The outer panel of a bus ramp is folded by a link whose roller runs in a slotted lug, and this part joins the link's main plate to the roller's pivot. Take the roller axis and the main plate's inner face as datum: that plate is steel, 8 mm thick and 33 mm wide, and ends 46 mm short of the axis; the lug starts 1.4 mm outside the datum face, and the panel's barrier lies 8.6 mm inside it. The pivot has an 18 mm plug, and the roller's load of about 4.1 kN acts 4.4 mm outside the face, along the link; when the ramp is lifted by hand, a round nose of 8 mm radius, centred 20 mm towards the bus and 32 mm above the axis, must find an edge to push on. Expect salt water, and 1600 a year.

The lug occupies the main plate's own layer, so the end of the link has to step inwards. A second flat plate lapped on the inner face does this without a bend. It is 6 mm S355, cut flat, welded on and then zinc plated, and leaves 2.6 mm to the barrier.

The step costs bending: 4.1 kN at 7.4 mm from the plate's middle is 30 N m. With the pull added, a 33 × 6 mm section works at about 174 MPa. At 4 mm thick it would reach some 330 MPa, close to yield.

The plate reaches 85 mm back from the axis to the centre of its round end, which gives a lap of 55 mm for welding. An 18.2 mm hole locates the pivot's plug.

On the upper edge a shoulder rises to 23 mm from the link's centre line, just under the round nose. When the ramp is lifted by hand, the nose comes to bear on this edge, and that starts the fold.

The model, in FreeCAD:

```python
"""Link tongue, drawn where it lies in the ramp's side view: x away from the bus, z up.

The roller's axis is at x = 762, z = -11; TAIL is the link's other pivot, towards the bus.
The plate lies evenly about y = 0, so the main plate's inner face is at y = 3 on one side of the ramp and at y = -3 on the other.
"""

from math import atan2, cos, degrees, radians, sin

import FreeCAD as App
import Part
from FreeCAD import Vector

TAIL = (313, 3)
ROLLER = (762, -11)
LIFT_T = 6
LINK_W = 33
TONGUE_L = 85
SHOULDER = [(-40, LINK_W / 2), (-30, 23), (-4, 23)]  # along and across the link, from the roller
PLUG_D = 18


def polar(origin, length, angle):
    return origin[0] + length * cos(radians(angle)), origin[1] + length * sin(radians(angle))


def point(x, z):
    return Vector(x, -LIFT_T / 2, z)


def plate(wire):
    return Part.Face(wire).extrude(Vector(0, LIFT_T, 0))


# origin at the roller, x along the link away from the tail
r = LINK_W / 2
outline = [
    Part.LineSegment(point(-TONGUE_L, r), point(0, r)),
    Part.Arc(point(0, r), point(r, 0), point(0, -r)),
    Part.LineSegment(point(0, -r), point(-TONGUE_L, -r)),
    Part.Arc(point(-TONGUE_L, -r), point(-TONGUE_L - r, 0), point(-TONGUE_L, r)),
]
tongue = plate(Part.Wire([curve.toShape() for curve in outline]))

corners = [(0, 0), polar((0, 0), LINK_W / 2, 50), *SHOULDER[::-1], (0, 0)]
shoulder = plate(Part.makePolygon([point(x, z) for x, z in corners]))

hole = Part.makeCylinder((PLUG_D + 0.2) / 2, 2 * LIFT_T, Vector(0, -LIFT_T, 0), Vector(0, 1, 0))

result = tongue.fuse(shoulder).cut(hole).removeSplitter()

# lay the link along the line from the tail to the roller
slope = degrees(atan2(TAIL[1] - ROLLER[1], ROLLER[0] - TAIL[0]))
result.Placement = App.Placement(
    Vector(ROLLER[0], 0, ROLLER[1]),
    App.Rotation(Vector(0, 1, 0), slope),
)
Part.show(result)
```
